A pool cleaner's handle folds 106° each way about a horizontal axis, and can also be set askew. This part joins each handle arm to the side cover. Distances run outward along the pivot axis from the machine's upright centre line.

The cover's wall is curved about that centre line, from radius 172 to 175 mm, with a slot 86 mm long and 12.4 mm high. Your part slides along it, 10° each way, and must not pull out. Behind the wall, a lock plate from 156.5 to 161 mm has notches 11.2 mm wide that hold it. Outside, a bush with an 8 mm spigot, 3 mm long, is fastened on by a 4.2 x 22 mm screw whose head seats at 189 mm. The arm starts at 184.8 mm and has a lug beside the axis, reaching in to 181.3 mm, that needs a stop at each end of the fold. Lifting puts 125 N upward at 191 mm. Wet, 60,000 a year.

It must slide along the slot yet never turn in it, so the neck is a flat block, 26 x 12 mm. That also takes the screw's torque. I mould it in acetal, which slides wet without grease, and part it at the head.

The head, 34 x 20 mm, rides behind the slot; its face is curved like the wall, so it bears over its whole width at any setting. A 10 mm stub reaches in to 158 mm and sits in the lock plate's notch.

Outside the cover, half of the neck stops at 181 mm and the other half runs on to 184.5. The arm's lug swings in the space this leaves, and lands on the long half's flat at each end of the fold.

Lifting bends the neck with 125 N x 16 mm = 2 N m where it leaves the cover, about 4 MPa. The neck is cored round a central boss to keep its walls even. The boss has an 8.1 mm socket for the spigot and a 3.4 mm hole for the screw.

The part in FreeCAD (millimetres):

```python
"""Pivot pin. Its stub sits in the lock slide and its head rides behind the slot. Its flat neck can't turn in the slot, so it takes the screw's torque, and stops the arm's fold."""

import FreeCAD as App
import Part
from FreeCAD import Vector
from math import cos, radians, sin, tan

LOW_DRAFT = 0.6  # on ribs, bores and deep cores
SLOT_R = 172  # the slots are arcs about the upright axis
PIN_STUB, PIN_HEAD_W, PIN_HEAD_H, PIN_HEAD_X = 10, 34, 20, (SLOT_R - 3.4, SLOT_R - 0.1)
NECK_W, NECK_H, NECK_X = 26, 12, (181, 184.5)  # the pin's flat neck ends at the first x, its boss and stop at the second
BUSH_SPIGOT = 8
SPRING_X = 158
PILOT = {2.9: 2.4, 3.5: 2.9, 4.2: 3.4}  # cored holes for thread-forming screws

X_AXIS = Vector(1, 0, 0)


def rounded(x, w, h, radius):
    """A rounded rectangle square to x, centred on the axis: w and h are half its width and height."""
    corners = []
    for k, (y, z) in enumerate([(w - radius, h - radius), (radius - w, h - radius), (radius - w, radius - h), (w - radius, radius - h)]):
        angles = [radians(90 * k + a) for a in (0, 45, 90)]
        corners.append([Vector(x, y + radius * cos(a), z + radius * sin(a)) for a in angles])
    edges = []
    for corner, after in zip(corners, corners[1:] + corners[:1]):
        edges.append(Part.Arc(*corner).toShape())
        edges.append(Part.LineSegment(corner[2], after[0]).toShape())
    return Part.Wire(edges)


def turned(points):
    """A solid of revolution: points are (radius, x) about x."""
    cones = [Part.makeCone(r0, r1, x1 - x0, Vector(x0, 0, 0), X_AXIS)
             for (r0, x0), (r1, x1) in zip(points, points[1:]) if x1 > x0]
    return cones[0].multiFuse(cones[1:]).removeSplitter()


def lean(height, angle=LOW_DRAFT):
    """What a drafted wall gives way over its height."""
    return abs(height) * tan(radians(angle))


def tapered(x, w, h, height, radius):
    """A block that stands on the plane at x and narrows away from it; radius rounds its corners."""
    e = lean(height)
    return Part.makeLoft([rounded(x, w, h, radius), rounded(x + height, w - e, h - e, radius - e)], True, True)


(back, head), (short, end), start, w, h = PIN_HEAD_X, NECK_X, SPRING_X, NECK_W / 2, NECK_H / 2
pilot, socket = PILOT[4.2] / 2, BUSH_SPIGOT / 2 + 0.05

pin = tapered(back, w + 0.09, h + 0.09, end - back, 1.5)
pin = pin.cut(Part.makeBox(end - short, w + 1, 2 * (h + 1), Vector(short, 0, -h - 1)))  # only one wing is long
pin = pin.cut(tapered(end, w - 2.2, h - 2, head - end, 1))

boss_r = (NECK_H - 0.4) / 2
boss = Part.makeCone(boss_r, boss_r - lean(end - head), end - head, Vector(head, 0, 0), X_AXIS)
pin = pin.fuse(boss).removeSplitter()

# the drum's seam is turned away from the head
drum = Part.makeCylinder(head, 100, Vector(0, 0, -50)).rotated(Vector(0, 0, 0), Vector(0, 0, 1), 180)
pin_head = tapered(back, PIN_HEAD_W / 2, PIN_HEAD_H / 2, 4, 3).common(drum)  # curved as the slot's wall is
pin = pin.fuse(pin_head).removeSplitter()

stub = turned([(PIN_STUB / 2 - 0.5, start), (PIN_STUB / 2 - 0.05, start + 0.5), (PIN_STUB / 2 + 0.05, back)])
pin = pin.fuse(stub).removeSplitter()

bore = turned([(2.6, start), (2.4, back - 4), (pilot - lean(11), back - 3), (pilot + lean(5), short), (socket, short), (socket + 0.03, end - 0.3), (socket + 0.3, end)])
pin = pin.cut(bore).removeSplitter()

result = pin
Part.show(result)
```
